The bottom plate of the pedestal under a welding robot.

- Datum: the pedestal's middle, on top of the carriage plate.
- Above: a rectangular steel column, 200 mm in x and 300 mm in y, closed at its other end. Gussets on its x faces reach out to x = 185 mm, at y = ±50 mm.
- Below: eight M16 threads on a square grid of 190 mm pitch, with none in the middle. Two 10 mm dowels stand 15 mm proud at (−60, −110) and (60, 110).
- The robot must return to the same place after removal.
- Overturning moment 2.5 kN m, from any side.
- Room: a deck edge at x = −240 mm.
- One per robot, 300 a year.

The plate is 420 mm square and 20 mm thick, laser cut from S235 and welded to the column. Its edge stays 30 mm from the deck. Welding warps it, so the underside is faced and the screw and dowel holes are made afterwards.

The eight 18 mm holes follow the grid. Tipping about one edge loads the far row with about 1.8 kN a screw. Three of them on a 90 mm lever from the column bend the plate with 475 N m. On 420 × 20² / 6 = 28,000 mm³ that is 17 MPa, without help from the gussets.

One dowel gets a round hole. The other gets a slot, 14 mm long and 10.02 mm wide, that points at the first. It fixes the turn and forgives an error in their distance. It is 16 mm deep for a dowel 15 mm proud.

A 30 mm hole in the middle vents the closed column during welding.

CAD program (CadQuery, mm):

```python
"""Pedestal foot. The top of the carriage plate, the brief's datum, lies at z = 502."""

import cadquery as cq

CLEAR = {16: 18}  # ISO 273, medium, but for M16, where it has 17.5
EDGE_BREAK = 0.5  # on the plates that are stepped on and handled

PLATE_Z = 502
PEDESTAL = 420
PEDESTAL_T = 20
PEDESTAL_SCREWS = 190
DOWEL = 10
DOWEL_SLOT = (14, 10.02, 16)  # length, width (10 F8) and depth of the slot that takes the second dowel of each pair
PLATE_PEDESTAL = [
    (x, y)
    for x in (-PEDESTAL_SCREWS, 0, PEDESTAL_SCREWS)
    for y in (-PEDESTAL_SCREWS, 0, PEDESTAL_SCREWS)
    if x or y
]
PLATE_DOWELS = [(-60, -110), (60, 110)]

# The slot over the second of two dowels; it points at the first.
first, second = PLATE_DOWELS
dowel_slot = (
    cq.Workplane(
        cq.Plane(
            origin=(*second, PLATE_Z),
            xDir=(second[0] - first[0], second[1] - first[1], 0),
            normal=(0, 0, 1),
        )
    )
    .slot2D(*DOWEL_SLOT[:2])
    .extrude(DOWEL_SLOT[2])
)

foot = (
    cq.Workplane("XY", origin=(0, 0, PLATE_Z))
    .box(PEDESTAL, PEDESTAL, PEDESTAL_T, centered=(True, True, False))
    .edges("|Z")
    .fillet(3)
    .faces(">Z")
    .edges()
    .chamfer(EDGE_BREAK)
    .faces(">Z")
    .workplane(origin=(0, 0, PLATE_Z + PEDESTAL_T))
    .hole(30)  # vents the column
    .pushPoints(PLATE_PEDESTAL)
    .hole(CLEAR[16])
    .pushPoints([first])
    .hole(DOWEL)
    .cut(dowel_slot)
)

result = foot
```
